An indoor water cannon needs a lower cover, 1,500 a year, that a fitter on a lift can take off downwards with the barrel pointing straight down. From where the pan and tilt axes cross, in mm: the frame offers faces 125.9 to either side, with M4 threads 182 up and 52 before and behind; a lid's skirt, 252 x 238, must stand inside the rim 215 up. The insides reach 120 right, 110 back and 72 down. The 34 mm barrel swings in the middle plane from straight down to 30° above level. From 162 out it carries a sensor head 35 wide, which reaches from 17 below the jet to 70 above, and to 83 with a 9.5 mm rib; from 175 out, a camera reaching 49 to the right and 26 to 54 above the jet; and at its end a nozzle cap 39 across. A flame sensor's 12 mm dome at 4 right and 60 back ends 92 down and must see all round. The body may be 300 wide. Money for tools is short.

Coming off downwards over a sensor head, and a cheap tool, set the shape. Everything opens along one direction: 0.75° of draft, a slot that runs down the front and along the floor, and floor openings that point straight down. The tool then needs no slides. The four 5 mm screw holes lie across that direction, so they are drilled in a jig afterwards.

The slot is 40 mm wide at the top and about 43 mm at the floor, which leaves the barrel 3 mm a side and the sensor head 2.5 mm. The nozzle cap passes only the floor, with 2 mm a side. A lip stiffens the slot's edge. Beside it, a 35 mm wide notch in the floor lets the camera through.

The floor lies 82 mm below the tilt axis, so the flame sensor's dome stands 10 mm out of its 22 mm hole and sees all round. The body is 260 x 246 mm with facets on its sides.

Flame-retardant ABS, 3 mm thick, suits a cover at a fire that carries only itself.

The part in FreeCAD (millimetres):

```python
"""Shell. z = 0 lies 380 above the point where the pan and tilt axes cross; x runs to the right, y to the back."""

import math
import FreeCAD as App
import Part
from FreeCAD import Vector

UV_AT = (4, 60)
UV_WINDOW_D = 22
WALL, DRAFT = 3, 0.75
SHELL_W, SHELL_D, BOW, CORNER_R = 260, 246, 8, 14  # the back is like the front
SEAM_Z, BAND_Z, BAND_STEP, FLOOR_Z, CHIN_R = -165, -183, 0.4, -462, 72
PILASTER, PILASTER_UNDER = [(60, 138), (96, 102)], [(80, 50)]  # its corner facet from above; half width and slope at the floor
CHEEK = [(92, 102), (108.5, 62), (122, 61), (136, 47)]  # the recess behind it, and the side wing
CHEEK_Z, CHEEK_UNDER = -436, [(104, 50), (72, 38)]  # its underside: half width and slope to the sides, then to front and back
SHOULDER_Z, SHOULDER_UNDER = -240, [(105, 54), (47, 22)]  # the same under the band
GUSSET_TIP, GUSSET_TOP, EDGE_R = (105, 58.5, -320), [(94, 88, -208), (123, 58, -208)], 3.5
SLOT_W, SLOT_FLARE, SLOT_BEVEL, SLOT_LIP, SLOT_TOP_Z, SLOT_END_Y = 40, 1.6, 8.5, 6.5, -222, 4
SHELL_SCREW_Y, SHELL_SCREW_Z, SHELL_HOLE = 52, -198, 5
HATCH_W, HATCH_X = 34, 36  # a notch in the floor lets the shell slide off over the camera, with the barrel straight down
CAMERA_H = 40
sin, cos, tan = (lambda a, f=f: f(math.radians(a)) for f in (math.sin, math.cos, math.tan))


def polygon(points):
    return Part.makePolygon(points + points[:1])


def inset_corners(points, inset):
    """The corners of a counterclockwise outline whose sides all move in by inset."""
    corners = []
    for before, at, after in zip(points[-1:] + points[:-1], points, points[1:] + points[:1]):
        normals = []
        for (x1, y1), (x2, y2) in ((before, at), (at, after)):
            length = math.hypot(x2 - x1, y2 - y1)
            normals.append(((y1 - y2) / length, (x2 - x1) / length))
        (ax, ay), (bx, by) = normals
        reach = inset / (1 + ax * bx + ay * by)
        corners.append((at[0] + reach * (ax + bx), at[1] + reach * (ay + by)))
    return corners


def polyhedron(faces):
    return Part.Solid(Part.Shell([Part.Face(polygon(points)) for points in faces]))


def sharp_edges(part):
    """All outside corners of a part."""
    found = []
    for edge in part.Edges:
        faces = part.ancestorsOfType(edge, Part.Face)
        if len(faces) < 2:
            continue
        middle = edge.valueAt((edge.FirstParameter + edge.LastParameter) / 2)
        a, b = [f.normalAt(*f.Surface.parameter(middle)) for f in faces[:2]]
        if math.degrees(a.getAngle(b)) > 5:
            aside = (a - b).normalize() * 0.3
            if not part.isInside(middle + aside, 1e-6, False):
                found.append(edge)
    return found


def mirrored(quarter):
    """A whole outline from its corner points in the first quadrant."""
    right = quarter + [(x, -y) for x, y in reversed(quarter)]
    return (right + [(-x, y) for x, y in reversed(right)])[::-1]


def drafted_polygon(points, inset, height):
    """A body from the seam down, with drafted sides."""
    wires = []
    for depth in (0, height):
        corners = inset_corners(points, inset + depth * tan(DRAFT))
        wires.append(polygon([Vector(x, y, SEAM_Z - depth) for x, y in corners]))
    return Part.makeLoft(wires, True, True)


def plan(z, inset, radius, draft=0):
    """The shell's outline from above: straight sides, bowed front and back. draft moves the finished outline in."""
    x, y = SHELL_W / 2 - inset, SHELL_D / 2 - inset
    bow_r = (x ** 2 + BOW ** 2) / (2 * BOW)
    bow_y = y - bow_r
    x, y, bow_r = x - draft, y - draft, bow_r - draft
    if radius:
        radius -= draft

    # centre of the corner's rounding, and where it meets the bow
    corner_x = x - radius
    corner_y = bow_y + math.sqrt((bow_r - radius) ** 2 - corner_x ** 2)
    scale = bow_r / (bow_r - radius)
    end_x, end_y = corner_x * scale, bow_y + (corner_y - bow_y) * scale
    turn = math.atan2(corner_y - bow_y, corner_x) / 2
    mid_x, mid_y = corner_x + radius * math.cos(turn), corner_y + radius * math.sin(turn)

    edges = []
    for s in (1, -1):  # front and right side, then back and left side
        def at(u, v):
            return Vector(s * u, s * v, z)

        edges.append(Part.Arc(at(-end_x, -end_y), at(0, -y), at(end_x, -end_y)).toBSpline().toShape())
        if radius:
            edges.append(Part.Arc(at(end_x, -end_y), at(mid_x, -mid_y), at(x, -corner_y)).toShape())
        edges.append(Part.LineSegment(at(x, -corner_y), at(x, corner_y)).toShape())
        if radius:
            edges.append(Part.Arc(at(x, corner_y), at(mid_x, mid_y), at(end_x, end_y)).toShape())
    return Part.Wire(edges)


def drafted_plan(inset, radius, height):
    return Part.makeLoft([plan(SEAM_Z, inset, radius), plan(SEAM_Z - height, inset, radius, height * tan(DRAFT))], True, True)


def undercut(body, z, slopes, inset):
    """Trims a body to an underside at z that slopes up to the sides, and also to front and back if a second slope is given."""
    places = (
        (lambda u, v: Vector(u, -SHELL_W, v), Vector(0, 2 * SHELL_W, 0)),
        (lambda u, v: Vector(-SHELL_W, u, v), Vector(2 * SHELL_W, 0, 0)),
    )
    for (place, way), (foot, rise) in zip(places, slopes):
        half = [(foot - 10, z - 10 * tan(rise)), (foot + 90, z + 90 * tan(rise)), (foot + 90, 0)]
        corners = inset_corners(half + [(-u, v) for u, v in reversed(half)], inset)
        body = body.common(Part.Face(polygon([place(u, v) for u, v in corners])).extrude(way))
    return body.removeSplitter()


def shell_form(inset):
    """The shell as a solid (inset 0), or the room inside it: a band on a pilaster and two cheeks."""
    height = SEAM_Z - FLOOR_Z
    envelope = drafted_plan(inset + BAND_STEP, 0, height - inset)
    floor = min(envelope.Faces, key=lambda f: f.CenterOfMass.z)
    envelope = envelope.makeFillet(CHIN_R - inset, sorted(floor.Edges, key=lambda e: abs(e.CenterOfMass.y))[-2:])

    cheeks = drafted_polygon(mirrored(CHEEK), inset, SEAM_Z - CHEEK_Z - inset)
    cheeks = undercut(cheeks, CHEEK_Z, CHEEK_UNDER, inset)

    band_h = SEAM_Z - SHOULDER_Z - inset
    band = Part.makeBox(SHELL_W + 10, SHELL_D + 10, band_h, Vector(-SHELL_W / 2 - 5, -SHELL_D / 2 - 5, SEAM_Z - band_h))
    band = undercut(band, SHOULDER_Z, SHOULDER_UNDER, inset)

    form = drafted_polygon(mirrored(PILASTER), inset, height + 5)
    form = undercut(form, FLOOR_Z, PILASTER_UNDER, inset)
    gusset = [*GUSSET_TOP, (GUSSET_TOP[0][0] - 5, GUSSET_TOP[1][1] - 10, GUSSET_TOP[0][2]), GUSSET_TIP]
    gussets = []
    for sx, sy in ((1, 1), (1, -1), (-1, 1), (-1, -1)):
        a, b, c, tip = [Vector(sx * (x - 0.75 * inset), sy * (y - 0.75 * inset), z + inset) for x, y, z in gusset]
        gussets.append(polyhedron([[c, b, a], [a, b, tip], [b, c, tip], [c, a, tip]]))
    form = form.multiFuse([cheeks, band, *gussets]).removeSplitter()
    form = form.common(envelope).removeSplitter()
    corners = [e for e in form.Edges
               if abs(e.CenterOfMass.x) > 110 and abs(e.CenterOfMass.y) > 100 and e.BoundBox.ZLength > 25]
    return form.makeFillet(CORNER_R - inset, corners)


def front_y(z):
    """Where the middle of the shell's front lies at height z."""
    return BAND_STEP + (SEAM_Z - z) * tan(DRAFT) - SHELL_D / 2


def along_slot(section):
    """A body that follows the barrel's slot down the front, round the chin and along the floor. section: (out from the slot's edge, depth) from outside in."""
    chin_z = FLOOR_Z + CHIN_R * (1 - sin(DRAFT))
    chin = Vector(0, front_y(chin_z) + CHIN_R * cos(DRAFT), FLOOR_Z + CHIN_R)
    forward, down = Vector(0, -cos(DRAFT), -sin(DRAFT)), Vector(0, 0, -1)  # square to the front and to the floor
    on_front = lambda z: Vector(0, front_y(z), z)
    on_floor = lambda y: Vector(0, y, FLOOR_Z)

    def half(origin, normal, flare):
        return [origin + Vector(SLOT_W / 2 + flare + out, 0, 0) - normal * depth for out, depth in section]

    def whole(origin, normal, flare):
        right = half(origin, normal, flare)
        return right + [Vector(-p.x, p.y, p.z) for p in reversed(right)]

    top, bottom = whole(on_front(SLOT_TOP_Z), forward, 0), whole(on_front(chin_z), forward, SLOT_FLARE)
    sides = [[top[i - 1], top[i], bottom[i], bottom[i - 1]] for i in range(len(top))]
    front = polyhedron([top[::-1], bottom, *sides])
    bodies = [
        Part.Face(polygon(bottom)).revolve(chin, Vector(1, 0, 0), 90 - DRAFT),
        Part.Face(polygon(whole(on_floor(chin.y), down, SLOT_FLARE))).extrude(Vector(0, SLOT_END_Y - chin.y, 0)),
    ]
    for origin, normal, flare, way in ((on_front(SLOT_TOP_Z), forward, 0, 1), (on_floor(SLOT_END_Y), down, SLOT_FLARE, -1)):
        points = [origin - normal * section[0][1], *half(origin, normal, flare), origin - normal * section[-1][1]]
        bodies.append(Part.Face(polygon(points)).revolve(origin, normal * way, 180))
    return front.multiFuse(bodies).removeSplitter()


def ridges(form):
    return [e for e in sharp_edges(form) if e.BoundBox.ZMin < GUSSET_TIP[2] - 10]


def shell_outside():
    form = shell_form(0)
    form = form.makeFillet(EDGE_R, ridges(form))
    return form.fuse(drafted_plan(0, CORNER_R + BAND_STEP, SEAM_Z - BAND_Z)).removeSplitter()


def hatch_outline(z, r):
    x, y = HATCH_X, -CAMERA_H
    return Part.Wire([
        Part.LineSegment(Vector(0, y - r, z), Vector(x, y - r, z)).toShape(),
        Part.Arc(Vector(x, y - r, z), Vector(x + r, y, z), Vector(x, y + r, z)).toShape(),
        Part.LineSegment(Vector(x, y + r, z), Vector(0, y + r, z)).toShape(),
        Part.Arc(Vector(0, y + r, z), Vector(-r, y, z), Vector(0, y - r, z)).toShape(),
    ])


def shell_openings():
    window = Part.makeCone(UV_WINDOW_D / 2 + 0.3, UV_WINDOW_D / 2, 10, Vector(*UV_AT, FLOOR_Z - 1))
    hatch_r, hatch_h = (HATCH_W + 1) / 2, 2 * SLOT_LIP
    hatch = Part.makeLoft([
        hatch_outline(FLOOR_Z - 1, hatch_r),
        hatch_outline(FLOOR_Z - 1 + hatch_h, hatch_r - hatch_h * tan(2)),
    ], True, True)
    return [along_slot([(SLOT_BEVEL + 1.7, -1), (0.5, 4.5), (-0.4, SLOT_LIP + 1.5)]), window, hatch]


def shell_room():
    room = shell_form(WALL)
    room = room.makeFillet(WALL / 2, ridges(room))
    return room.cut(along_slot([(SLOT_BEVEL + 6.5, 0), (WALL, SLOT_LIP)]))  # a lip behind the slot's bevel


def make_shell():
    part = shell_outside().cut(shell_room())
    for opening in shell_openings():
        part = part.cut(opening)
    for way in (-1, 1):
        start = Vector(-SHELL_W / 2, way * SHELL_SCREW_Y, SHELL_SCREW_Z)
        part = part.cut(Part.makeCylinder(SHELL_HOLE / 2, SHELL_W, start, Vector(1, 0, 0)))
    return part


result = make_shell()
Part.show(result)
```
